A wheeled cabinet carries a 170 kg laboratory analyzer on a welded frame, and this is the frame's long horizontal member, used twice at the bottom and twice at the top. Measured from its middle, 30 mm square posts meet it at ±577 mm and 30 mm square cross members at ±465 mm; at the bottom, levelling feet come up through it at ±545 mm, each with an insert 13 mm across and an M10 spindle. It lies between folded edges 1193 mm apart. The worst-placed one may bear the whole 1670 N, spread between the posts, and has a 30 × 30 × 1.5 mm tube joined along its underside. We need 2400 a year, for indoor use.

The rail has to join square members flush and let a foot pass, so I take the same 30 mm square tube, with a 1.5 mm wall, in weldable S235. It is sawn to 1184 mm, which covers the posts' outer faces at ±592 mm and leaves 4.5 mm to each folded edge.

Over 1154 mm, 1670 N gives 1670 × 1.154 / 8 = 241 N m. With the tube below it, the section modulus is 3.9 cm³ and the stress 62 MPa, about a quarter of the yield strength.

Two 14 mm holes go through both walls at ±545 mm. They clear the 13 mm insert by 0.5 mm all round, and let the spindle rise through the top when the foot is screwed in. The top rails don't need the holes, but keeping them makes all four pieces one part.

CAD program (FreeCAD, mm):

```python
"""Cabinet rail."""

import FreeCAD as App
import Part
from FreeCAD import Vector


def grid(xs, ys):
    return [(x, y) for x in xs for y in ys]


def mirror_pair(spot):
    return [(-spot[0], spot[1]), spot]


CASTORS = grid((-465, 465), (-235, 205))
LEVELLERS = grid((-545, 545), (CASTORS[0][1], 296))  # all four stand under the frame's rails
CAB_TUBE = 30
CAB_WALL = 1.5
CAB_FRAME = 592
RAIL_HOLE = 14


def square_bar(length, width, radius):
    """A square bar along X, centred on the origin, with its long edges rounded."""
    bar = Part.makeBox(length, width, width, Vector(-length / 2, -width / 2, -width / 2))
    return bar.makeFillet(radius, [e for e in bar.Edges if e.BoundBox.XLength > length / 2])


def square_tube(length):
    outside = square_bar(length, CAB_TUBE, 2 * CAB_WALL)
    inside = square_bar(length, CAB_TUBE - 2 * CAB_WALL, CAB_WALL)
    return outside.cut(inside)


def holes(diameter, spots, start, end):
    return [Part.makeCylinder(diameter / 2, end - start, Vector(x, y, start)) for x, y in spots]


rail = square_tube(2 * CAB_FRAME)
rail = rail.cut(holes(RAIL_HOLE, mirror_pair((LEVELLERS[-1][0], 0)), -CAB_TUBE, CAB_TUBE))  # the levellers pass through

result = rail
Part.show(result)
```
